- Draws a coping saw's springy frame together when the handle, which carries the nut, is turned.
- Measured from the inner face of the frame's rear eye, going outward: the eye plate, 2.8 mm thick with a 6.4 mm hole; a 0.5 mm ferrule floor; an M6 × 1 nut 18 mm long; then a clear bore that ends at 36.8 mm.
- Going inward: a zinc blade holder with a collar 12 mm across, fixed to this part for life. There is room for steel 10 mm across and 2.9 mm deep.
- The screw must stop the eye at the datum face.
- Travel to free a blade: 18.4 mm, and 5 mm more on the widest frames, with thread still engaged.
- Hand torque on the nut: 3 N m. Blade pull: up to 175 N.
- 100,000 a year, in workshop air.

Torque governs here, not the blade. At 3 N m the clamp is 3,000 / (0.2 × 6) = 2.5 kN, or 140 MPa in the M6 core. Zinc would creep at that, so the screw is a separate steel piece, cold headed from wire with a rolled thread. At this volume heading wastes almost no metal.

An 8 mm shoulder, 1 mm long, ends at the datum face and stops the eye on steel. Behind it the head widens to 9.5 mm, so the zinc cast round it can't pull off. A knurl rolled on the head stops it from turning.

The shank is 32 mm long. Take off the eye, the ferrule, 18.4 mm of travel and the 0.7 mm end chamfer, and over nine threads still hold. On the widest frames four remain. Fully tightened, the tip stops 4.8 mm short of the bore's end. The first 2 mm of shank, inside the eye, is plain.

CAD program (CadQuery, mm):

```python
"""Tension screw."""

import cadquery as cq

ROOT_R = 0.3
SCREW_D = 6
SCREW_L = 32
SCREW_CHAMFER = 0.7
SCREW_SHOULDER_D, SCREW_SHOULDER_L, SCREW_HEAD_D, SCREW_HEAD_L = 8, 1, 9.5, 1.5

head, top = -SCREW_SHOULDER_L, -SCREW_SHOULDER_L - SCREW_HEAD_L
screw = (
    cq.Workplane("XY")
    .polyline([
        (top, 0), (SCREW_L, 0), (SCREW_L, SCREW_D / 2), (0, SCREW_D / 2), (0, SCREW_SHOULDER_D / 2), (head, SCREW_SHOULDER_D / 2),
        (head, SCREW_HEAD_D / 2), (top, SCREW_HEAD_D / 2),
    ])
    .close()
    .revolve(360, (0, 0, 0), (1, 0, 0))
)
screw = screw.faces(">X").edges().chamfer(SCREW_CHAMFER)


def is_rounded(edge):
    """Both rims of the head, and the root of the screw at the shoulder."""
    on_head = abs(edge.radius() - SCREW_HEAD_D / 2) < 1e-3
    at_root = abs(edge.radius() - SCREW_D / 2) < 1e-3 and abs(edge.Center().x) < 1e-3
    return on_head or at_root


screw = screw.edges("%CIRCLE").filter(is_rounded).fillet(ROOT_R)

result = screw
```
